A pressure-sensitive rubber strip, 420 mm long, 15 mm high and 16 mm deep, runs across each end of a delivery robot and needs a stiff, flat backing fixed to the robot's floor plate. With the plate's underside and the robot's middle as datum, the strip spans from 3 mm below to 12 mm above, its lead leaves the back 60 mm to one side and 7.5 mm up, and the plate, 4 mm thick and only 200 mm wide, has M5 threads in the middle and 80 mm to each side, 13 mm behind the strip's back; its edge lies 3.5 mm behind that back. The drives may press either end of the strip against an obstacle with their continuous 230 N, and 100 backings are needed a year for dusty indoor use.

A backing face and a screwed foot make an angle, so I saw it from 6061-T6 angle, 20 × 15 × 3 mm, and only drill it.

- **Length:** 420 mm, the strip's own, so no part of the rubber bends back unsupported.
- **Legs:** the 15 mm leg matches the strip's height and takes its adhesive. The 20 mm foot lies under the floor plate and lies flat to the push, which is its stiff way.
- **Strength:** an end stands 130 mm beyond the outer screw. 230 N there gives 30 N m; at the screw hole the section modulus is about 197 mm³, so 152 MPa if the plate keeps the angle level. Left free, an angle bends askew, and the foot's rear edge would see about 188 MPa. Both are below the 240 MPa yield of the T6 temper.
- **Holes:** three of 5.5 mm for M5 screws, and one of 5 mm for the lead, 60 mm off the middle.

The same part turned round serves nose and tail. Anodising keeps the bonding face sound.

CAD program (CadQuery, mm):

```python
"""Bumper beam. Its heel lies on the y axis, 3 mm below the floor plate's underside; the safety edge, the rubber strip, is stuck on its upright leg."""

import cadquery as cq

WALL = 3  # the robot's cover, not this angle
DECK_Z = 300
EDGE_HALF = 210
CLEAR = {3: 3.4, 4: 4.5, 5: 5.5, 6: 6.6, 8: 9}  # ISO 273 clearance holes
PLATE_T = 4
FRAME_Z = (78, DECK_Z - WALL - PLATE_T)
BEAM, BEAM_SCREWS, BEAM_LEAD = (20, 15, 3), (13, (-80, 0, 80)), (60, 81.5)  # the angle behind each safety edge, its screws, the hole for the lead with its height above the ground

FLOOR_Z = FRAME_Z[0] - PLATE_T
BEAM_HOLES = [(BEAM_SCREWS[0], y) for y in BEAM_SCREWS[1]]

width, height, wall = BEAM
beam = (
    cq.Workplane("XZ")
    .polyline([(0, 0), (width, 0), (width, wall), (wall, wall), (wall, height), (0, height)])
    .close()
    .extrude(EDGE_HALF, both=True)
)
screw_holes = cq.Workplane("XY").pushPoints(BEAM_HOLES).circle(CLEAR[5] / 2).extrude(wall)
lead_hole = (
    cq.Workplane("YZ")
    .center(BEAM_LEAD[0], BEAM_LEAD[1] - FLOOR_Z + wall)
    .circle(5 / 2)
    .extrude(wall)
)

result = beam.cut(screw_holes).cut(lead_hole)
```
